Where the cable leaves a wall plug, one nut must both seal it and hold it. This part turns the nut's push into grip. Datum: end face of the plug's neck, z outward along the cable.

- Cable sheath: soft, 12.5 mm across. The part is slid on from the cable's free end.
- Hold a tug of 150 N on the cable.
- A rubber seal lies on the neck: a flange 29.6 mm across and 2 mm thick, then a sleeve 18.8 mm outside that reaches z 8. The flange has to be pressed on the neck, the sleeve on the cable.
- The nut has an inner cone, 21.6 mm wide at z 11 and 15.8 mm at z 19.5. Before the cone, 30.8 mm is free inside it.
- IP44, outdoors, up to 40 °C.
- A workshop must be able to fit a new cable.
- Quantity: 20,000 a year.

The nut's cone can push inward only on something that gives, so the part is a ring with eight fingers. Slits 12.4 mm deep part them and leave 3.4 mm of closed ring. Their outside has the nut's 19° slope.

Two steps inside the finger tips, 11.8 and 11.0 mm across, bite 0.35 and 0.75 mm into the sheath. Their square faces look into the plug, against the way the cable is pulled. A tug also draws the fingers deeper into the cone, which closes them further.

To pass the sheath, a finger must spread by up to 0.8 mm. The sheath cannot do that itself: as the part is slid toward the plug, the cable's end butts on the square steps, just as in a tug. So a fitting sleeve holds the fingers open on the way, and one is packed with every spare cable for the workshop. It is a steel tube 12.9 mm inside and 13.5 mm outside, pushed in from the finger tips behind a tapered plug, and drawn back off the cable's free end once the part is in place. The tube bears on the edge of the 11.0 mm step, 10.5 mm from the finger's root, and spreads the finger there by 1.25 mm. The strain at the root is about 1.5 x 2.4 x 1.25/10.5² = 4 %, and up to 6 % because the finger thickens outward and so bends mostly at its root. Unfilled PA6 bears that for the short time of fitting once it has taken up moisture; dry from the mould it may crack, so the parts are conditioned first. Injection moulding forms fingers and steps in one shot.

The 29.6 mm flange presses the seal's flange from 2 to 1.6 mm. Behind it the bore narrows from 19.4 to 17.4 mm and squeezes the seal's sleeve onto the cable.

The model, in build123d:

```python
"""Collet. The end face of the plug's neck lies at z = -76 here, and the cable leaves toward -z."""

from math import radians, tan
from build123d import *

NECK_Z = -76
GLAND_SEAL_Z, COLLET_Z, COLLET_TIP_R, COLLET_CONE = -84, -93.4, 8.6, 19
COLLET_BORE = [(9.7, NECK_Z - 1.6), (8.7, GLAND_SEAL_Z - 1), (6.6, -88), (6.5, -89.5), (5.9, -89.5), (5.85, -91.5), (5.5, -91.5), (5.45, COLLET_Z)]


def turned(profile, *rounds):
    """A body about z from (r, z) corners; rounds are (corner number, radius)."""
    with BuildPart() as body:
        with BuildSketch(Plane.XZ) as section:
            Polygon(*profile, align=None)
            for corner, radius in rounds:
                fillet(section.vertices().sort_by_distance((*profile[corner], 0))[0], radius)
        revolve(axis=Axis.Z)
    return body.part


def pad(length, width, root, tip, draft=1):
    """A drafted rib or pocket on z, length x width at its root."""
    with BuildPart() as body:
        with BuildSketch(Plane.XY.offset(root)):
            Rectangle(length, width)
        extrude(amount=tip - root, taper=draft)
    return body.part


def on_cone(z):
    return COLLET_TIP_R + (z - COLLET_Z) * tan(radians(COLLET_CONE)), z


with BuildPart() as collet:  # a fitting sleeve, 13.5 mm outside, holds the fingers open as it is slid along the cable
    add(turned([*COLLET_BORE[::-1], (14.8, NECK_Z - 1.6), (14.8, NECK_Z - 3.6), (11.6, NECK_Z - 3.6), on_cone(GLAND_SEAL_Z - 1), on_cone(COLLET_Z)]))
    with PolarLocations(8.5, 8):
        add(pad(9, 1.8, COLLET_Z - 0.5, NECK_Z - 5), mode=Mode.SUBTRACT)

result = collet.part
```
